Switchgear hangs on a 35 mm rail by a fixed upper hook; this slide locks the lower lip. Heights are from the case's bottom end, depths from the rail's front face.
- Lip: 1 mm thick, lower edge at 27.5 mm. The slide snaps over it when the case is pushed on, then holds it without rattle.
- Guide: a slot 22 mm wide and from 1 to 3.7 mm deep. From 7.1 to 21.2 mm up, a bar of the case closes its back; above and below it is open to 5.5 mm. From 21 mm up, its front is relieved to 0.35 mm deep. Up to 6.5 mm, the case is also open in front of the slot, 19 mm wide and to 3.5 mm forward of the rail's face, to let the screwdriver in.
- A spring, 3.6 mm across, stands on the case at 10 mm and pushes up with about 7 N at a length of 10 mm. Its middle is 1.2 mm deep; its front part stands in a pocket in the slot's front wall.
- It must retract clear of the lip with a screwdriver from below, on either side of a cable in the middle.
- 100,000 a year.

Acetal slides well without grease and takes the knocks of snapping on, so I mould the latch in it.

The middle is a web 2.2 mm thick that runs in front of the bar. Both ends thicken to 4 mm, and their steps meet the bar's edges, which gives 2.7 mm of travel with no extra stops. Retracted, the top stands at 27.05 mm, 0.45 below the lip.

At the top, a ramp at the back rises 2.4 mm over 3.5 mm of depth, so pushing the case on drives the latch down. The holding face in front slopes at 15°. The spring drives this wedge up until it presses the lip against the case, with about 1 mm of latch behind the lip.

A window in the web holds the spring. Two eyes, 6 x 3 mm and 6 mm either side of the middle, take the screwdriver.

CAD program (build123d, mm):

```python
"""Rail latch. Its sloped holding face wedges the rail's lip against the case.
Y = 0 is 1.3 mm behind the rail's front face, Z = 0 the case's bottom end."""

from build123d import *

PLAY = 0.2
HEIGHT = 90
MID = HEIGHT / 2
BACK = 5.5
RAIL_LOW = MID - 17.65
RAIL_SLOT = 1.3
LATCH_T = 2.2
LATCH_HALF = 10.8
LATCH_HEEL = 7
LATCH_NOSE = 24
LATCH_SEAT = 10
LATCH_REACH, LATCH_WEDGE, EYE_X, EYE_W = 2.4, 0.65, 6, 6
LATCH_SPRING = (0.5, 3.6, 8, 12.5, 10)
CUT = Mode.SUBTRACT


def span(u0, u1, v0, v1, mode=Mode.ADD):
    """A rectangle by its four sides."""
    with Locations(((u0 + u1) / 2, (v0 + v1) / 2)):
        Rectangle(abs(u1 - u0), abs(v1 - v0), mode=mode)


def band(width, v0, v1, at=0, mode=Mode.ADD):
    """An upright rectangle by its width and ends."""
    span(at - width / 2, at + width / 2, v0, v1, mode)


back, top = BACK - RAIL_SLOT - PLAY, RAIL_LOW + LATCH_REACH
with BuildPart() as latch:
    with BuildSketch(Plane.YZ):
        Polygon((0, 0), (back, 0), (back, LATCH_HEEL), (LATCH_T, LATCH_HEEL), (LATCH_T, LATCH_NOSE), (back, LATCH_NOSE), (back, RAIL_LOW),
                (0.5, top), (0, top), (-LATCH_WEDGE, RAIL_LOW), (0, LATCH_NOSE), align=None)
    extrude(amount=LATCH_HALF, both=True)
    with BuildSketch(Plane.XZ):  # screwdriver eyes and spring window
        for s in (1, -1):
            band(EYE_W, 2, 5, s * EYE_X)
        band(LATCH_SPRING[1] + PLAY, LATCH_SEAT - 0.5, LATCH_SEAT + LATCH_SPRING[4])
    extrude(amount=-back, mode=CUT)

result = latch.part
```
